The rear panel of a delivery robot's cabin closes the gap between two side panels and must carry on their surface, a bow of 1021 mm radius that stands 270 mm behind the cabin's middle. Measured from that middle, the side panels' edges lie 160.5 mm to each side, the trims above and below begin at 167 mm, two 10 mm ribs carry the panel at 152 mm up and down, and a sheet wall stands 253.5 mm back. It gets scuffed and cleaned, a person may push on it with 75 N, and 600 are needed a year.

The panel is white ABS, vacuum formed and trimmed. It is 319 mm wide, for a 1 mm seam on each side, and 329 mm high, which leaves 2.5 mm to each trim for the scatter of formed parts.

The finished wall is 3.12 mm; so shallow a form thins little. Top and bottom edges turn inward at 45 degrees with a 5 mm blend, so no raw sheet edge faces the user.

Most of the stiffness comes from the bow. Across the width it rises 12.5 mm, which gives a second moment of about 14 700 mm⁴, against 800 for a flat sheet. With 75 N in the middle of the 294 mm between the ribs, the panel bends about 1.2 mm as a beam. It has 13 mm to the wall behind at mid width.

The part in build123d (millimetres):

```python
"""Rear skin."""

import functools
import math
from build123d import *

BASE = (280, 305, 188, 212, 80)
CABIN = (244, 270, 175, 198, 56)
WALL = 3
SHELL_GAP = 1
CABIN_HALF = 164.5
SKIN_ROWS = [(15, -176.5, 0), (0, -161.5, 5), (0, 161.5, 5), (15, 176.5, 0)]
REAR_SEAM_X = 160
WAIST = 190  # from a cabin's middle to the floor of its trim
PANEL_WALL = 3.12
SIDES = (1, -1)


def bow_centre(half, u, v, r):
    """Centre of a side's arc, on the axis through that side."""
    return ((half - r) ** 2 - u * u - v * v) / (2 * (half - r - u))


def plan_arcs(plan, inset, z=0):
    """The eight arcs of a plan, anticlockwise from the right side."""
    a, b, cx, cy, r = plan
    c = Vector(cx, cy)
    p = c + (c - Vector(bow_centre(a, cx, cy, r), 0)).normalized() * (r - inset)
    q = c + (c - Vector(0, bow_centre(b, cy, cx, r))).normalized() * (r - inset)
    m = c + (p + q - c * 2).normalized() * (r - inset)
    half = [(p.X, -p.Y), (a - inset, 0), (p.X, p.Y), (m.X, m.Y), (q.X, q.Y), (0, b - inset), (-q.X, q.Y), (-m.X, m.Y)]
    points = [Vector(side * x, side * y, z) for side in SIDES for x, y in half]
    return [Edge.make_three_point_arc(points[k], points[k + 1], points[(k + 2) % 16]) for k in range(0, 16, 2)]


def plan_face(plan, inset, z=0):
    return Face(Wire(plan_arcs(plan, inset, z)))


def beside(rows, t):
    """The line that runs t to the right of rows (u, v, radius), with concentric blends."""
    ways = [(Vector(b[:2]) - Vector(a[:2])).normalized() for a, b in zip(rows, rows[1:])]
    out = []
    for (u, v, radius), a, b in zip(rows, [ways[0], *ways], [*ways, ways[-1]]):
        shift = Vector(a.Y + b.Y, -a.X - b.X) * (t / (1 + a.dot(b)))
        out.append((u + shift.X, v + shift.Y, radius and radius + math.copysign(t, a.cross(b).Z)))
    return out


def plan_body(plan, rows, wall=0):
    """The solid inside a profile carried round a plan; with wall, the room inside that wall."""
    rows = beside([(999, rows[0][1], 0), *rows, (999, rows[-1][1], 0)], wall)[1:-1]
    with BuildPart() as body:
        add(Solid.make_loft([Wire(plan_arcs(plan, inset, z)) for inset, z, _ in rows], ruled=True))
        for _, z, radius in rows:
            if radius >= 1:
                fillet([e for e in body.edges() if abs((e @ 0).Z - z) + abs((e @ 1).Z - z) < 0.001], radius)
    return body.part


def span(x0, x1, y0, y1, z0, z1):
    return Solid.make_box(x1 - x0, y1 - y0, z1 - z0, Plane((x0, y0, z0)))


@functools.cache
def skin_body(wall=0):
    return plan_body(CABIN, SKIN_ROWS, wall)


def panel_room():
    with BuildPart() as room:
        add(skin_body(WALL))
        with BuildSketch():
            add(plan_face(CABIN, PANEL_WALL))
        extrude(amount=WAIST, both=True, mode=Mode.INTERSECT)
    return room.part


outer = skin_body()
inner = panel_room()
x0 = SHELL_GAP / 2 - REAR_SEAM_X
x1 = REAR_SEAM_X - SHELL_GAP / 2
y0 = 0
y1 = BASE[1]

with BuildPart() as part:
    add(outer)
    add(inner, mode=Mode.SUBTRACT)
    add(span(x0, x1, y0, y1, -CABIN_HALF, CABIN_HALF), mode=Mode.INTERSECT)

result = part.part
```
